Needed: 300 carriages a year that carry the vertical head of a dispensing machine along its bridge. Heights run from the tops of the rail blocks, other places from their common centre.
- Four rail blocks, 27 wide, at ±25 along and ±30 across, each with M3 threads on a 20 mm square.
- A fixed cover lies in front of the blocks, 85 wide, at heights 26.5 to 29. The walls beside it have their inner faces at ±48.5 and end at height 25.
- The head mounts beyond the cover at height 35, with M5 screws at ±42.5 along and ±51 across. It must return to the same place after removal.
- A belt clamp hangs at height 8, on two M3 screws, ±9.5 along and 3 across.
- A vane for the home switch sits on the end at +50 along, on two M3 screws at height 3.5, 26 and 34 across.
- Pulleys and their fork, ±12 wide and up to 6 high, pass under the ends.
- The laden head weighs about 68 N and accelerates at 5 m/s².

The head and the blocks are on opposite sides of a fixed cover, so the carriage has to reach round it. Two necks, each 4 mm thick, pass through the 6 mm slits with 1 mm clear on both sides and end in 9 mm lugs for the head. The shape is constant along the travel, so it is extruded in 6063-T6 and sawn to 100 mm.

An extruded face is too rough a reference for rail blocks. The soles, the lugs and a 3 mm shoulder are therefore milled. One rail's blocks lie against the shoulder; the other pair finds its own place, so the rails don't strain each other.

Above the blocks the metal is 14 mm thick, with counterbores for the M3 heads. Along the middle a tunnel leaves 6 mm; the belt clamp hangs in it, and it passes over the pulleys at the ends of travel. Two dowels, set diagonally in the lugs, bring the head back to its place.

The model, in CadQuery:

```python
"""X carriage. x runs along the travel and y across; the tops of the rail blocks lie at z = 21."""

import cadquery as cq

PITCH = {3: 0.5, 4: 0.7, 5: 0.8, 6: 1, 20: 1.5}  # ISO 261 coarse; M20, not used here, has a fine pitch
CLEARANCE = {3: 3.4, 4: 4.5, 5: 5.5, 6: 6.6}  # ISO 273 medium
COUNTERBORE = {3: 6.5, 4: 8, 5: 9.5}  # for ISO 4762 heads
LEAD_IN = 0.3
DOWEL_D = 4
DOWEL_TIGHT = 0.02


def both(half, middle=0):
    return (middle - half, middle + half)


def grid(xs, ys):
    return [(x, y) for x in xs for y in ys]


def tapped(screw, thread):
    """A blind tapped hole along -x; it is drilled two pitches deeper than its thread."""
    drill = screw - PITCH[screw]
    depth = thread + 2 * PITCH[screw]
    return (
        cq.Workplane("XY")
        .polyline([
            (0, 0),
            (0, screw / 2),
            (-thread, screw / 2),
            (-thread, drill / 2),
            (-depth, drill / 2),
            (-depth - 0.3 * drill, 0),
        ])
        .close()
        .revolve(360, (0, 0), (1, 0))
    )


BLOCK_W = 27
BLOCK_H = 13
BLOCK_SQUARE = 20
RAIL_Y = 30
SEAT_Z = 8
SOLE_Z, SOLE_T, TUNNEL_Z, TUNNEL_YS, SHOULDER_H = SEAT_Z + BLOCK_H, 14, 29, (-13.5, 16), 3  # carriage
BRIDGE_Z, SHOULDER_Y = SOLE_Z + SOLE_T, BLOCK_W / 2 - RAIL_Y  # one rail's blocks lie against a milled shoulder
NECK_Y, NECK_T, LUG_Y, LUG_OUT, LUG_TOP, LUG_T = 43.5, 4, 51, 58, 56, 9
CARRIAGE_L = 100
BLOCKS = both(25)

JAW_SCREWS = grid(both(9.5), [3])
VANE_HOLES = [(CARRIAGE_L / 2, y, SOLE_Z + 2 + 1.5) for y in both(4, RAIL_Y)]
BLOCK_HOLES = grid(
    [x for middle in BLOCKS for x in both(BLOCK_SQUARE / 2, middle)],
    [y for middle in both(RAIL_Y) for y in both(BLOCK_SQUARE / 2, middle)],
)
Z_MOUNT_HOLES = grid(both(42.5), both(LUG_Y))
X_CARRIAGE_DOWELS = [(way * 18, way * LUG_Y) for way in (-1, 1)]


def symmetric(half):
    return half + [(-y, z) for y, z in reversed(half)]


def carriage_tunnel():
    left, right = TUNNEL_YS
    return [
        (SHOULDER_Y, SOLE_Z),
        (SHOULDER_Y, SOLE_Z - SHOULDER_H),
        (left, SOLE_Z - SHOULDER_H),
        (left, TUNNEL_Z),
        (right, TUNNEL_Z),
        (right, SOLE_Z),
    ]


def carriage_section():
    """Two necks pass the slits beside the cover, and end in lugs."""
    neck, below = NECK_Y + NECK_T, LUG_TOP - LUG_T
    side = [(neck, SOLE_Z), (neck, below), (LUG_OUT, below), (LUG_OUT, LUG_TOP), (NECK_Y, LUG_TOP), (NECK_Y, BRIDGE_Z)]
    return carriage_tunnel() + symmetric(side)


carriage = (
    cq.Workplane("YZ", origin=(-CARRIAGE_L / 2, 0, 0))
    .polyline(carriage_section())
    .close()
    .extrude(CARRIAGE_L)
)
rounded = [(y, TUNNEL_Z) for y in TUNNEL_YS] + [(y, LUG_TOP - LUG_T) for y in both(LUG_OUT)]
for y, z in rounded:
    carriage = carriage.edges(cq.selectors.NearestToPointSelector((0, y, z))).fillet(1)

# Clearance holes for screws, counterbored
bridge = cq.Workplane("XY", origin=(0, 0, BRIDGE_Z))
carriage = (
    carriage.copyWorkplane(bridge)
    .pushPoints(BLOCK_HOLES)
    .cboreHole(CLEARANCE[3], COUNTERBORE[3], SOLE_T / 2)
    .copyWorkplane(bridge)
    .pushPoints(JAW_SCREWS)
    .cboreHole(CLEARANCE[3], COUNTERBORE[3], 1.7)
)

# threads stand at their major diameter
for spot in VANE_HOLES:
    carriage = carriage.cut(tapped(3, 6.5).translate(spot))

lugs = cq.Workplane("XY", origin=(0, 0, LUG_TOP))
dowel_hole = DOWEL_D - DOWEL_TIGHT
result = (
    carriage.copyWorkplane(lugs)
    .pushPoints(Z_MOUNT_HOLES)
    .hole(5)
    .copyWorkplane(lugs)
    .pushPoints(X_CARRIAGE_DOWELS)
    .cskHole(dowel_hole, dowel_hole + 2 * LEAD_IN, 90)
)
```
